We need a housing for a drone's motor controller, four per aircraft and 2,000 a year. It sits on top of a 50 mm round arm, in the propeller's downwash. Heights are from the arm's axis, lengths from the rotor's axis, inward negative.

The board is 113 × 39 mm and 17 mm high, gets potted in, and gives off its heat through its flat top. It draws 41 A in hover and 135 A for 2 s. Its leads come up out of the arm through a 20 mm hole at -166. The motor's mount begins at -50, and the motor leads leave toward it. From 54 mm up the motor's rotor spins, and it reaches in to -60. The lids are 2 mm thick.

Flat lids close both ends. A strap from under the arm holds the housing down. It is 50 mm wide inside and brings M4 screws in from both sides at -172 and -128, 37 mm up. Spray and dust are constant.

The board needs a long, even room with a flat ceiling, open at both ends for potting. That is a hollow extrusion, and at 2,000 a year one die pays. 6063 suits thin fins and conducts heat well.

The room is 42 × 19 mm. The board's hot top lies against the ceiling, and above it six slots, 6 mm deep, form fins along the arm. They more than double the top's surface in the downwash. The underside is a hollow of 25 mm radius that sits on the arm and keeps the case from rocking.

Outside it is 50 mm wide to fit the strap. That leaves 4 mm side walls, enough for over five turns of M4. The corners beside the hollow and above the room have metal for four M3 lid screws at each end. The case is sawn to 129 mm, from -193 to -64, which leaves 14 mm before the motor's mount for the lid and the leads. The top 2 mm of the case face the spinning rotor, only 4 mm away; the lid takes 2 mm of that, so neither case nor lid may grow toward the motor. A 20 mm hole in the floor meets the one in the arm.

The part in CadQuery (millimetres):

```python
"""Controller case."""

import cadquery as cq

PITCH = {3: 0.5, 4: 0.7, 5: 0.8, 6: 1.0, 8: 1.25}
TUBE_D = 50
CASE_FROM = -193
CASE_TO = -64
CASE_HALF = 25
CASE_LOW = 18
CASE_TOP = 56
CASE_ROOM = (21, 28, 47)
CASE_SCREWS = ((20.5, 23.5), (21, 51.5))
CASE_WAY_X = -166
CASE_WAY_D = 20
STRAP_X = -150
STRAP_SCREWS = (22, 37)


def tapped(size, depth):
    """A blind tapped hole along +X, with its drill point."""
    d = size - PITCH[size]
    end = depth + 3 * PITCH[size]
    return (
        cq.Workplane("XY")
        .polyline([(0, 0), (0, size / 2), (depth, size / 2), (depth, d / 2), (end, d / 2), (end + 0.3 * d, 0)])
        .close()
        .revolve(360, (0, 0), (1, 0))
    )


def make_controller_case():
    length = CASE_TO - CASE_FROM
    half, floor, ceiling = CASE_ROOM

    def section(z):
        return cq.Workplane("YZ", origin=(CASE_FROM, 0, z))

    body = section((CASE_LOW + CASE_TOP) / 2).rect(2 * CASE_HALF, CASE_TOP - CASE_LOW).extrude(length).edges("|X").fillet(2)
    tube = section(0).circle(TUBE_D / 2).extrude(length)
    room = section((floor + ceiling) / 2).rect(2 * half, ceiling - floor).extrude(length).edges("|X").fillet(1)
    slots = section(CASE_TOP).rarray(6, 1, 6, 1).rect(3.6, 12).extrude(length).edges("|X").fillet(1.2)  # cooling fins
    case = body.cut(tube).cut(room).cut(slots)

    screw = tapped(3, 8)
    for x, tool in ((CASE_FROM, screw), (CASE_TO, screw.mirror("YZ"))):
        for y, z in CASE_SCREWS:
            for s in (-1, 1):
                case = case.cut(tool.translate((x, s * y, z)))

    strap_holes = (
        cq.Workplane("XZ", origin=(STRAP_X, 0, STRAP_SCREWS[1]))
        .rarray(2 * STRAP_SCREWS[0], 1, 2, 1)
        .circle(4 / 2)
        .extrude(CASE_HALF + 1, both=True)
    )
    way = cq.Workplane("XY", origin=(CASE_WAY_X, 0, CASE_LOW)).circle(CASE_WAY_D / 2).extrude(12)
    return case.cut(strap_holes).cut(way)


result = make_controller_case()
```
